Our 21 t crane has a towing eye on its front bumper. We need the piece behind the bumper that leads the pull into the frame, because the bumper is only 10 mm plate and would bend.

Datum: x = 0 on the bumper's front face, positive ahead; z = 0 on top of the frame's floor plate.
- The bumper's back face is at x = -10 and runs from z = 18 to 558.
- The floor is 12 mm plate, flat and clear for 450 mm behind the bumper. There is 500 mm of height.
- The eye is 25 mm plate on the machine's centre line. It meets the bumper from z = 23 to 118, and its shackle hole is at x = 75, z = 33.

Design pull: 100 kN straight ahead, for dragging the machine out of mud. It sits outdoors. 150 a year.

The pull has to cross the bumper without bending it, so the gusset stands in line with the eye and has the same 25 mm thickness. It is flat S355 plate, cut to outline, welded to bumper and floor, and painted.

Its front edge runs from the floor to z = 168. It therefore backs the whole of the eye's joint, with 50 mm to spare above.

The foot is 290 mm long. 100 kN over 290 × 25 mm is 14 MPa of shear, so the floor joint is lightly loaded and the pull is spread along the thin floor.

The pull acts only 33 mm above the floor, so little height is needed further back. The top is 50 mm long and then slopes down to a rear edge 30 mm high. Five straight edges make the whole outline.

CAD program (CadQuery, mm):

```python
"""Tow gusset. Here z is measured from the ground, so the top of the floor plate is at z = 932; x is as in the brief."""

import cadquery as cq

RAIL_LOW = 920
FLOOR_T = 12
FLOOR = RAIL_LOW + FLOOR_T
BUMPER_T = 10
TOW_GUSSET = [(-BUMPER_T, FLOOR), (-BUMPER_T, 1100), (-60, 1100), (-300, FLOOR + 30), (-300, FLOOR)]

t = 25

result = cq.Workplane("XZ").polyline(TOW_GUSSET).close().extrude(t / 2, both=True)
```
